For a rover's digging arm, design the curved wall of a bucket that drags through sand with 30 N and lifts 0.6 kg of it, about 375 cm³. Two flat sides, 1.5 mm thick, are welded to its ends and make the bucket 100 mm wide. Its back is screwed to a flat face 73 mm ahead of the wrist's axis by four M4 screws, 6 mm above and below the axis and 26 mm either side of the middle. The cutting edge carries three teeth, in the middle and 40 mm to each side, each on two M3 screws 6 and 15 mm from the edge. Their tips stand 31 mm beyond the edge and about 180 mm from the axis. One is needed a year; the sand scours every surface.

The wall must scoop, wear slowly and weld easily, so it is one strip of 1.5 mm stainless 304, laser-cut 97 mm wide to fit between the sides.

From the back it runs 33 mm flat for the screws, folds 61° at a 3 mm radius, runs 56 mm, then rolls through 119° at 28.5 mm and ends in a straight 73 mm to the cutting edge. The large radius lets sand slide out instead of packing into a corner. With the sides on, it encloses about 550 cm³, so 375 cm³ doesn't fill it to the brim.

At the tooth tips, 30 N bends the wall most at the top of the roll, with 30 × (73 + 31 + 28.5) = 4.0 N m. Across 97 × 1.5 mm that is 109 MPa even without help from the welded sides, and 304 yields at about 205 MPa. The holes for screws and teeth are plain clearance holes, since the sheet is too thin for threads.

The model, in FreeCAD:

```python
"""Bucket shell. The wrist's axis is the z axis; x points ahead and y up."""

import math

import FreeCAD as App
import Part
from FreeCAD import Vector

CLEAR = {2.5: 2.9, 3: 3.4, 4: 4.5, 5: 5.5, 6: 6.6, 8: 9}  # ISO 273 medium
BUCKET_X = 73
BUCKET_LOW = -19
BUCKET_W = 100
BUCKET_T = 1.5
BUCKET_PATH = (33, (-61, 3), 56, (-119, 28.5), 73)  # straights, and (angle, inner radius) between them
BUCKET_SCREWS = [(y, z) for y in (-6, 6) for z in (-26, 26)]
TEETH_Z = (-40, 0, 40)
TOOTH_SCREWS = (6, 15)
UP = Vector(0, 0, 1)
EAST = Vector(1, 0, 0)


def bore(shape, spots, way, d, depth):
    """Round holes from their mouths along way."""
    return shape.cut([Part.makeCylinder(d / 2, depth, spot, way) for spot in spots])


def walk(start, heading, moves, t, side=0):
    """Stations along one face of a bent sheet, whose metal lies to the left; side = t gives the other face."""
    here, stations = Vector(*start, 0), []
    for move in (0, *moves):
        way = App.Rotation(UP, heading).multVec(EAST)
        if isinstance(move, tuple):
            centre = here + UP.cross(way) * (move[1] + t if move[0] > 0 else -move[1])
            here = centre + App.Rotation(UP, move[0]).multVec(here - centre)
            heading += move[0]
        else:
            here = here + way * move
        way = App.Rotation(UP, heading).multVec(EAST)
        stations.append(here + UP.cross(way) * side)
    return stations


def folded(start, heading, moves, t):
    """Section of a bent sheet: straights, and (angle, inner radius) bends between them."""
    faces = [walk(start, heading, moves, t, side) for side in (0, t)]
    edges = []
    for stations in faces:
        for move, a, b in zip(moves, stations, stations[1:]):
            if isinstance(move, tuple):
                bulge = math.tan(math.radians(move[0]) / 4) / 2
                middle = (a + b) * 0.5 - UP.cross(b - a) * bulge
                edges.append(Part.Arc(a, middle, b).toShape())
            else:
                edges.append(Part.LineSegment(a, b).toShape())
    for end in (0, -1):
        edges.append(Part.LineSegment(faces[0][end], faces[1][end]).toShape())
    return Part.Face(Part.Wire(Part.sortEdges(edges)[0]))


BUCKET_FOLD = ((BUCKET_X + BUCKET_T, BUCKET_LOW), 90, BUCKET_PATH, BUCKET_T)
BUCKET_LIP = walk(*BUCKET_FOLD)[-1]  # inside of the cutting edge
BUCKET_INSIDE = BUCKET_W - 2 * BUCKET_T

section = folded(*BUCKET_FOLD).translated(UP * (-BUCKET_INSIDE / 2))
shell = section.extrude(UP * BUCKET_INSIDE)
shell = bore(shell, [Vector(BUCKET_X, y, z) for y, z in BUCKET_SCREWS], EAST, CLEAR[4], BUCKET_T)
shell = bore(shell, [BUCKET_LIP + Vector(0, y, z) for y in TOOTH_SCREWS for z in TEETH_Z], EAST, CLEAR[3], BUCKET_T)

result = shell
Part.show(result)
```
